A drive carrier's bail swings through 90° on two of these pivots, one in each side rail; at eight a tray, the need is 160,000 a year. Distances count outward from the rail's outer face. The bail's arm is 1.0 mm thick, has a 3.4 mm hole and runs 0.1 mm off the rail. The neighbouring carrier has the same pivot facing this one, so nothing may stand out by more than 1.9 mm. The rail is 0.4 mm spring strip with a 2.3 mm hole, and the drive's side lies 0.3 mm behind it. Plugging a drive puts 20 N across each pivot.

Room along the axis decides this rivet. The outer head is 0.5 mm thick and 4.6 mm wide, and the shoulder is 1.2 mm long, so it stands out by 1.7 mm in all. The shoulder gives the 1.0 mm arm 0.2 mm of end play. Its diameter is 3.25 mm, 0.15 mm under the hole.

A 2.2 mm tail passes through the rail and is upset to a head 3.4 mm wide but only 0.3 mm high, which just fills the space beside the drive.

The 20 N presses on the rail's thin edge with 20 / (2.2 × 0.4) = 23 MPa, and it bends the tail with about 13 MPa. Soft C10C is enough for both, and so short an upset needs a soft metal. The rivet is cold headed and nickel plated.

The model, in FreeCAD:

```python
"""Bail rivet. Z counts inward from the rail's outer face, so the outer head lies at negative Z."""

import FreeCAD as App
import Part
from FreeCAD import Vector

DRIVE_W = 101.6
RAIL_T = 0.4
RAIL_X = 51.1
STAKE_H = RAIL_X - DRIVE_W / 2
BAIL_T = 1
HINGE_D = 3.4
HINGE_TAIL_D = 2.2


def stepped(z, steps):
    """Corners (radius, z) of a round piece from z upward, in steps of (diameter, length)."""
    corners = [(0, z)]
    for d, length in steps:
        corners += [(d / 2, z), (d / 2, z := z + length)]
    return corners + [(0, z)]


def turned(z, steps, r0=0.15, r1=0.15):
    points = [Vector(r, 0, h) for r, h in stepped(z, steps)]
    profile = Part.Face(Part.makePolygon(points + points[:1]))
    body = profile.revolve(Vector(0, 0, 0), Vector(0, 0, 1), 360)
    bottom = min(body.Faces, key=lambda f: f.CenterOfMass.z)
    body = body.makeFillet(r0, bottom.Edges)
    top = max(body.Faces, key=lambda f: f.CenterOfMass.z)
    return body.makeFillet(r1, top.Edges)


BAIL_RIVET = -0.7 - BAIL_T, [(4.6, 0.5), (HINGE_D - 0.15, BAIL_T + 0.2), (HINGE_TAIL_D, RAIL_T), (3.4, STAKE_H)]

result = turned(*BAIL_RIVET)
Part.show(result)
```
